At the front of a slide's saddle, a 2 mm rubber lip wipes the guide way on the operator's side. This part backs the lip and clamps it to the saddle's end. Coordinates: y outward from the slide's centre, z up from its foot.

- Way: y 45–95, z 95–120; the lip wipes its top, its outer face, and its underside from y 80
- The lip presses 0.15 mm and needs about 3 mm free to bend; no steel may touch the way
- Saddle threads: M4, 12 deep, at y/z 52/129, 88/129 and 104.5/104
- A guide bar stands forward through this area at y 36–45, up to z 120, and must stay free
- Slot nuts slide in past the end at y 110 and beyond, z 123.5–138.5
- Room: y 30–125, z 65–150
- Chips and coolant
- 150 a year

This is a flat shape with three holes, so it is laser cut from 4 mm S235, countersunk and blackened.

Its inner edge follows the way at 3 mm: along the top at z 123, down the outside at y 98, and under the way at z 92. That leaves the lip free to bend and keeps the steel off the way.

On the inside it does not hook down. It runs straight on to y 35 above the guide bar, which passes 3 mm below it.

The upper arm is 12 high and the outer leg 13 wide, with the screws on their centre lines. The foot reaches in to y 80, to back the lip under the way.

Above z 122 the outer edge steps back from y 111 to 109, so the slot nuts pass with 1 mm to spare. The 4 mm thickness takes a countersink for flush M4 heads and leaves 1.75 mm below it.

The model, in build123d:

```python
"""Near front wiper plate. From the middle of the way's top, x runs in toward the slide's centre and y runs up. z points forward, and z = 0 bears on the lip."""

from build123d import *

CLEARANCE = {3: 3.4, 4: 4.5, 5: 5.5, 6: 6.6, 8: 9, 10: 11, 12: 13.5}
SINK_D = 9  # ISO 10642 M4
WAY_IN = 45
WAY_OUT = 95
WAY_LOW = 95
WAY_TOP = 120
WAY_Y = (WAY_IN + WAY_OUT) / 2
SADDLE_W = 250
LINER_T = 1.5  # with its epoxy, as scraped to the ways after bonding
T_SLOT_Z = 131
T_WIDE = 17
T_DEEP = 17
WIPER_OUT, WIPER_TOP, WIPER_LOW, WIPER_HOOK = 111, 135, 74, 80
NEAR_WIPER_IN, FAR_WIPER_IN = 35, 29
WIPER_NOTCH = (SADDLE_W / 2 - T_DEEP + 1, T_SLOT_Z - T_WIDE / 2 - 0.5)  # lets the T-nuts in and out
WIPER_PLATE_T = 4
PLATE_GAP = 3
WIPER_HOLES = [(52, 129), (88, 129), (104.5, 104)]


def countersunk():
    CounterSinkHole(CLEARANCE[4] / 2, SINK_D / 2, counter_sink_angle=90)


def outline(corners):
    with BuildSketch(mode=Mode.PRIVATE) as shape:
        with BuildLine():
            Polyline(corners, close=True)
        make_face()
    return shape.sketch


def wiper_outline(near, gap):
    """Corners (y, z) of a wiper that stands gap off its way. The near one runs straight on over the gib's top."""
    notch_y, notch_z = WIPER_NOTCH
    outer = [(notch_y, WIPER_TOP), WIPER_NOTCH, (WIPER_OUT, notch_z), (WIPER_OUT, WIPER_LOW), (WIPER_HOOK, WIPER_LOW), (WIPER_HOOK, WAY_LOW - gap),
             (WAY_OUT + gap, WAY_LOW - gap), (WAY_OUT + gap, WAY_TOP + gap)]
    if near:
        return outer + [(NEAR_WIPER_IN, WAY_TOP + gap), (NEAR_WIPER_IN, WIPER_TOP)]
    foot = WAY_LOW - LINER_T
    return outer + [(WAY_IN - gap, WAY_TOP + gap), (WAY_IN - gap, foot), (FAR_WIPER_IN, foot), (FAR_WIPER_IN, WIPER_TOP)]


def wiper_flat(points, hand):
    """From the slide's (y, z) to the wiper's own x and y, about the middle of the way's top."""
    return [(hand * (y - WAY_Y), z - WAY_TOP) for y, z in points]


near = True
hand = -1

with BuildPart() as plate:
    with BuildSketch():
        add(outline(wiper_flat(wiper_outline(near, PLATE_GAP), hand)))
    extrude(amount=WIPER_PLATE_T, dir=(0, 0, 1))
    with Locations([(x, y, WIPER_PLATE_T) for x, y in wiper_flat(WIPER_HOLES, hand)]):
        countersunk()

result = plate.part
```
